The drive electronics of a robot must slide out at its front as one unit. Design the plate that carries them; 300 a year.

Datum: midway between two fixed keepers, seen from above, y toward the robot's front.

- Keepers: at (±109, 0), shoulders 7 in diameter and 7 long, under 11 mm heads.
- Chassis threads: M6 at (±85, 159).
- Carried units, all on M4: driver (±70, 2 and 72); contactor (±27, 113); resistor (−45 and −83, 100); plug brackets (±93, 116 and 134); end bracket (±52, 149); bumper rail (±55, 180.8), its front face at y = 189.3.
- Castors sweep circles of 81 mm radius about (±188, 112).
- Screws must not stand out below, where the plate slides on steel.
- A bad docking pushes the end bracket toward the keepers with 1,500 N.

Sixteen M4 threads and a sliding fit under the keepers settle the thickness. A 6.35 mm plate of 6061 holds about nine turns of M4 without nuts below, and leaves 0.65 mm under the keepers' heads. It is laser-cut, then tapped in a jig.

The inner end runs between the keepers' shoulders and under their heads. It is 210.4 mm wide, which leaves 0.3 mm to each shoulder and lays 1.7 mm of plate under each head. Slots round the shoulders would make it 240 mm wide. On its way out such an end would cross the castors' circles by 13 mm a side, and strike a castor that is turned inward. This one passes the circles with 1.8 mm to spare, however the castors stand. From y = 23 on the plate is 204 mm wide, which leaves 5 mm to the circles while the robot drives.

The wide part tapers to 204 mm at both its ends, so the plate finds the keepers unseen, and slides off a castor that it happens to touch. Nothing has to be unscrewed at that end; two M6 screws at the nose hold the rest. The plate is pushed in until their holes line up.

The keepers don't stop the plate lengthwise, so the nose screws take all of the dock's push. If the plate slips under their heads, it meets them after the 0.3 mm of play in their 6.6 mm holes. Each then bears 750 N on 6 × 6.35 mm, or 20 MPa, which the plate stands. The same 750 N shear the screw's 20 mm² with 37 MPa, which is little for steel.

The part in FreeCAD (millimetres):

```python
"""Electronics tray. The origin is the robot's middle, and the front is at -y: x and y run opposite to the brief's, and the keepers lie at y = -163. The underside is z = 0."""

import math
import FreeCAD as App
import Part
from FreeCAD import Vector

T64 = 6.35
CLEAR = {3: 3.4, 4: 4.5, 6: 6.6, 8: 9}  # clearance holes, ISO 273
LENGTH = 760
HALF_L = LENGTH / 2
SKIRT_Z = 30
SKIRT_WALL = 3
SKIRT_DRAFT = 3
PLATE_TOP = 35
TRAY_TOP, TRAY_W, TRAY_SCREWS = PLATE_TOP + T64, 204, (170, 644)
KEEPER = (7, 7, 5, 7, 11, 2.7, 3)  # a tray slides freely under its head
KEEPER_X, KEEPER_PLAY, TAPER = 109, 0.3, 8  # play at each shoulder; length of the taper at either end of the wide part
ELECTRONICS_TRAY = (2 * (KEEPER_X - KEEPER_PLAY) - KEEPER[0], -147, -186)  # width, inner end and shoulder of the wide part, which runs between the keepers and so passes the castors
BAY_Y = 200
DRIVER_SCREWS = (140, 70)
CONTACTOR_AT = (0, -276)
CONTACTOR_EARS = 54
RESISTOR_AT = (64, -263)
RESISTOR_EARS = 38
SOCKET_AT = (80, 288)
PLUG_BRACKET_SCREWS = (13, 18)
END_FOOT_SCREWS = (104, 312)
BUMPER, BUMPER_Z, BUMPER_PRELOAD = (200, 24, 14), TRAY_TOP + 8, 0.3
BUMPER_RAIL_SCREW = 8.5
BUMPER_RAIL_PITCH = 110
SIDES = (-1, 1)


def tan(degrees):
    return math.tan(math.radians(degrees))


def grid(dx, dy, at=(0, 0)):
    """The corners of a rectangle; a pitch of 0 gives two points."""
    return sorted({(at[0] + i * dx / 2, at[1] + j * dy / 2) for i in SIDES for j in SIDES})


def holes(points, d):
    """Cylinders for round holes through the plate."""
    return [Part.makeCylinder(d / 2, T64 + 2, Vector(x, y, -1)) for x, y in points]


RIGHT_LEFT = (1, -1)
CORNERS = [(side, end) for end in SIDES for side in RIGHT_LEFT]  # the front pair, then the rear
TRAY_HOLES = grid(*TRAY_SCREWS)
END_FOOT_HOLES = grid(END_FOOT_SCREWS[0], 2 * END_FOOT_SCREWS[1])
PLUG_BRACKET_HOLES = [p for side, end in CORNERS for p in grid(0, PLUG_BRACKET_SCREWS[1], (side * (SOCKET_AT[0] + PLUG_BRACKET_SCREWS[0]), end * SOCKET_AT[1]))]
DRIVER_HOLES = grid(*DRIVER_SCREWS, (0, -BAY_Y))
CONTACTOR_HOLES = grid(CONTACTOR_EARS, 0, CONTACTOR_AT) + grid(RESISTOR_EARS, 0, RESISTOR_AT)


def skirt_nose(z):
    """How far the skirt's inner face lies from the middle, at an end and at rest."""
    return HALF_L - SKIRT_WALL - (z - SKIRT_Z) * tan(SKIRT_DRAFT)


TRAY_NOSE = round(skirt_nose(BUMPER_Z) + BUMPER_PRELOAD - BUMPER[1], 1)
BUMPER_RAIL_HOLES = grid(BUMPER_RAIL_PITCH, 2 * (TRAY_NOSE - BUMPER_RAIL_SCREW))
out = -1
size = ELECTRONICS_TRAY
threads = [(4, DRIVER_HOLES + CONTACTOR_HOLES)]

(width, inner, shoulder), mine = size, lambda points: [p for p in points if p[1] * out > 0]
right = [(TRAY_W / 2, inner), (width / 2, inner + out * TAPER), (width / 2, shoulder - out * TAPER), (TRAY_W / 2, shoulder), (TRAY_W / 2, out * TRAY_NOSE)]
outline = [Vector(x, y, 0) for x, y in (right + [(-x, y) for x, y in right[::-1]])[::out]]
plate = Part.Face(Part.makePolygon(outline + outline[:1])).extrude(Vector(0, 0, T64))
plate = plate.makeFillet(3, [e for e in plate.Edges if e.BoundBox.ZLength > T64 / 2])

drills = holes(mine(TRAY_HOLES), CLEAR[6])
drills += holes(mine(END_FOOT_HOLES + BUMPER_RAIL_HOLES + PLUG_BRACKET_HOLES), 4)
for d, points in threads:
    drills += holes(points, d)

result = plate.cut(drills)
Part.show(result)
```
